We need the fixed half of a push-button box that stands on a shelf in a dusty workshop; 20 a year. Datum: middle of the lower front edge, x right, y rearward, z up.

The removable panel is an angle of 1.5 mm sheet, 320 wide. It closes the front (outer face y 0) and the top (outer face z 100, back to y 85). Its Ø3.4 holes are at x ±146, z 20 and 80. Six contact blocks behind it fill x −130 to 115, z 19 to 57, back to y 45.5.

The shelf has Ø5.5 holes at x ±120, y 45. A terminal strip, 250 × 16 × 14, goes on the back at z 68, with its M3 screws at x −118 and 102. An M25 cable gland enters on the right at y 42, z 55.

A hand may strike the front with 100 N. Everything must be reachable with the panel off.

With the panel off, front and top should be open, so this half is floor, back and two sides, cut from one 1.5 mm steel sheet, bent and powder coated. At 20 a year that needs no tooling.

The panel needs something to screw to. Each side wall turns in by a 24 mm lip, set back 1.5 mm so that the panel lies flush. The lips end at x ±136, 6 mm clear of the nearest contact block. Sheet this thin holds no useful thread, so lips and back wall have Ø4.2 holes for clinch nuts.

Worst case is 100 N at a lip's free edge, 22.5 mm from the wall: 2250 N mm over 91.5 × 1.5² / 6 = 34 mm³ gives 66 MPa, under half of the steel's yield.

The walls stop at z 98.5, under the panel's top. Corners are left open beyond the bends so that the sheet folds without tearing. If the walls and floor ended there too, the workshop's dust would get in: a back to x ±155 and sides to y 80 leave a slit 5 mm wide up the whole of each rear corner, and a floor that starts only at y 6.5 leaves another 5 mm wide behind the panel's lower edge. So the back runs on to x ±160 and the sides to y 83.2 from z 5 upward, and the floor forward to y 1.8 between x ±155, which leaves joints of 0.3 mm; the back is folded first, and sealant fills the rear joints and the small openings left at the corners after coating. The joint at the panel gets none, so that the panel still comes off. The gland hole is Ø25.3.

The part in CadQuery (millimetres):

```python
"""Button housing."""

import cadquery as cq

CLEAR = {3: 3.4, 4: 4.5, 5: 5.5, 6: 6.6, 8: 9.0, 10: 11.0}
CLINCH = {3: (4.2, 6.3, 1.5)}  # self-clinching nuts: hole, body, height
SHEET, BEND_R, RELIEF = 1.5, 1.5, 2  # all folded steel
BOX_W, BOX_D, BOX_H, BOX_LIP = 320, 85, 100, 24
BOX_LID_SCREWS = [(x, z) for x in (-146, 146) for z in (20, 80)]
BOX_FLOOR_SCREWS = [(-120, 45), (120, 45)]
BOX_GLAND = (42, 55)
STRIP_AT = (-8, 68)
STRIP_SCREWS = (-110, 110)

GLAND_PLAY = 0.3
JOINT = 0.3  # where edges meet without a bend

x, corner, top = BOX_W / 2, SHEET + BEND_R + RELIEF, BOX_H - SHEET
outer = BEND_R + SHEET  # outside radius of a bend

# floor and sides
housing = (
    cq.Workplane("XZ", origin=(0, BOX_D - corner, 0))
    .moveTo(-x, top)
    .lineTo(-x, outer)
    .tangentArcPoint((outer, -outer))
    .lineTo(x - outer, 0)
    .tangentArcPoint((outer, outer))
    .lineTo(x, top)
    .lineTo(x - SHEET, top)
    .lineTo(x - SHEET, outer)
    .tangentArcPoint((-BEND_R, -BEND_R))
    .lineTo(outer - x, SHEET)
    .tangentArcPoint((-BEND_R, BEND_R))
    .lineTo(SHEET - x, top)
    .close()
    .extrude(BOX_D - SHEET - 2 * corner)
)

# floor and back
back = (
    cq.Workplane("YZ", origin=(corner - x, 0, 0))
    .moveTo(SHEET + JOINT, 0)
    .lineTo(BOX_D - outer, 0)
    .tangentArcPoint((outer, outer))
    .lineTo(BOX_D, top)
    .lineTo(BOX_D - SHEET, top)
    .lineTo(BOX_D - SHEET, outer)
    .tangentArcPoint((-BEND_R, -BEND_R))
    .lineTo(SHEET + JOINT, SHEET)
    .close()
    .extrude(BOX_W - 2 * corner)
)
housing = housing.union(back)

# above the bends, the back covers the sides' ends
housing = housing.union(
    cq.Workplane(origin=(-x, BOX_D - SHEET, corner)).box(BOX_W, SHEET, top - corner, centered=False)
)
for u in (-x, x - SHEET):  # and the sides run on to it
    housing = housing.union(
        cq.Workplane(origin=(u, BOX_D - SHEET - JOINT - corner, corner)).box(
            SHEET, corner, top - corner, centered=False
        )
    )

# front lips
lip = (
    cq.Workplane("XY", origin=(0, 0, corner))
    .moveTo(x - BOX_LIP, SHEET)
    .lineTo(x - outer, SHEET)
    .tangentArcPoint((outer, outer))
    .lineTo(x, BOX_D / 2)
    .lineTo(x - SHEET, BOX_D / 2)
    .lineTo(x - SHEET, SHEET + outer)
    .tangentArcPoint((-BEND_R, -BEND_R))
    .lineTo(x - BOX_LIP, 2 * SHEET)
    .close()
    .extrude(top - corner - RELIEF)
)
housing = housing.union(lip).union(lip.mirror("YZ"))

# holes
lid_holes = (
    cq.Workplane("XZ", origin=(0, SHEET, 0))
    .pushPoints(BOX_LID_SCREWS)
    .circle(CLINCH[3][0] / 2)
    .extrude(-SHEET)
)
floor_holes = cq.Workplane("XY").pushPoints(BOX_FLOOR_SCREWS).circle(CLEAR[5] / 2).extrude(SHEET)
strip_holes = (
    cq.Workplane("XZ", origin=(0, BOX_D, 0))
    .pushPoints([(STRIP_AT[0] + u, STRIP_AT[1]) for u in STRIP_SCREWS])
    .circle(CLINCH[3][0] / 2)
    .extrude(SHEET)
)
gland_hole = (
    cq.Workplane("YZ", origin=(x, 0, 0))
    .center(*BOX_GLAND)
    .circle((25 + GLAND_PLAY) / 2)
    .extrude(-SHEET)
)
housing = housing.cut(lid_holes).cut(floor_holes).cut(strip_holes).cut(gland_hole)

result = housing
```
